Inside a robot's elbow a braided cable bundle, about 15 mm thick, passes through a steel pipe and twists as the joint turns through 310°. It must never rub on a metal edge.

Measured along the pipe from its motor end:
- The pipe is 34 mm inside and 98 mm long.
- Beyond it the arm has a 60 mm bore that ends in a ledge at 107 mm. The opening past the ledge is 54 mm wide and 14 mm long, and its far edge is bare cast aluminium.
- The bundle leaves the motor end nearly straight. At the arm's end it turns sharply sideways.
- The guard goes in before pipe and arm are joined, and must then stay put without fasteners.
- Its load is the rubbing of the bundle, which also holds a soft air tube.

Make it for 800 robots a year, one in each.

The bundle slides and twists on this part for its whole life, so it is acetal, which is slippery and wears well. Turning it from 60 mm bar would cut about 90% into chips. Moulding gives the flare directly.

It is a tube with a 2 mm wall that reaches through the arm's opening and flares out beyond it. From the flare's lip a collar leads back to a rim 59.6 mm across. The rim lies against the arm's ledge, and a 1 mm step on the tube meets the pipe's end if the guard shifts by 0.7 mm, so the two neighbours trap it. From the step to the flare the wall stays about 3 mm thick, as a narrow bead there would catch in the mould. On the bundle's side the flare has a 10 mm radius, because the cables turn there. The other end stands 4 mm out of the pipe and is fully rounded, so the steel edge is covered.

The far edge of the arm's opening lies 14 mm past the rim. If the flare ended at the ledge, a bundle that leaves it at more than about 30° to the axis would rub on that edge. Rounding the edge would still leave the bundle on bare metal. So the flare ends 2 mm past the edge, and still 1.3 mm past it when the guard has shifted toward the motor. The collar is 51 mm across at the lip and 51.3 mm at the rim, which leaves at least 1.3 mm all round in the cast opening.

The tube tapers by about half a degree toward the motor to leave the mould. It is 33.8 mm outside at the foot of the step and 31.8 mm at the tip. The bore never falls below 27.8 mm, nearly twice the bundle.

The part in CadQuery (millimetres):

```python
"""J3 guard, along z: the pipe's motor end lies at z = -30, and the arm's ledge at z = 77."""

import math
import cadquery as cq


def polar(radius, angle, centre=(0, 0)):
    return centre[0] + radius * math.cos(math.radians(angle)), centre[1] + radius * math.sin(math.radians(angle))


J3_REDUCER = dict(length=60, pilot=60, pipe=38)
CARRIER_PROUD = 4
PILOT_HEIGHT = 4
GUARD_WALL, GUARD_FLARE, GUARD_PROUD, GUARD_PLAY = 2, 8, 3, 0.2  # of the plastic guards that line the pipes
GUARD_SEAT = PILOT_HEIGHT + GUARD_FLARE + 1  # depth in the arm of the ledge that holds a guard's rim
GUARD_REACH, GUARD_LIP = 16, 0.6  # from the ledge to the flare's end, 2 past the arm's cast edge; radius of the lip
GUARD_STEP, STEP_GAP = 1, 0.7  # height of the step that stops the guard; its distance from the pipe's end
PIPE_WALL = 2
PIPE_START = -30  # at the motor's face


def guard_section(length, pilot, pipe, start):
    """A tube with half a degree of draft, rounded at the motor's end. It flares out beyond the arm's opening, and a collar leads back to its rim."""
    pilot_end = length + CARRIER_PROUD + PILOT_HEIGHT
    r, tip, t = (pipe - GUARD_PLAY) / 2 - PIPE_WALL, start - GUARD_PROUD, GUARD_WALL
    back, rim = pilot_end - PILOT_HEIGHT + GUARD_SEAT, pilot / 2 - GUARD_PLAY
    end, stop, draft = back + GUARD_REACH, pilot_end + STEP_GAP, math.tan(math.radians(0.55))
    slim, lean = r - round((stop - tip) * draft, 1), GUARD_REACH * draft
    mouth, root = r + GUARD_FLARE, end - t - GUARD_FLARE
    # where the flare's underside meets tube and collar
    neck, belly, pocket = (polar(GUARD_FLARE, angle, (mouth, root)) for angle in (148, 124, 100))
    return (
        cq.Workplane("XZ")
        .moveTo(slim, tip)
        .lineTo(r, stop)
        .lineTo(r + GUARD_STEP, stop)
        .lineTo(*neck)
        .threePointArc(belly, pocket)
        .lineTo(pocket[0] + lean, back - t)
        .lineTo(rim, back - t)
        .lineTo(rim, back)
        .lineTo(mouth + GUARD_LIP + lean, back)
        .lineTo(mouth + GUARD_LIP, end - GUARD_LIP)
        .threePointArc(polar(GUARD_LIP, 45, (mouth, end - GUARD_LIP)), (mouth, end))
        .threePointArc(polar(GUARD_FLARE + t, 135, (mouth, root)), (r - t, root))
        .lineTo(slim - t, tip)
        .threePointArc((slim - t / 2, tip - t / 2), (slim, tip))
        .close()
    )


guard = guard_section(**J3_REDUCER, start=PIPE_START).revolve(360, (0, 0, 0), (0, 1, 0))

result = guard
```
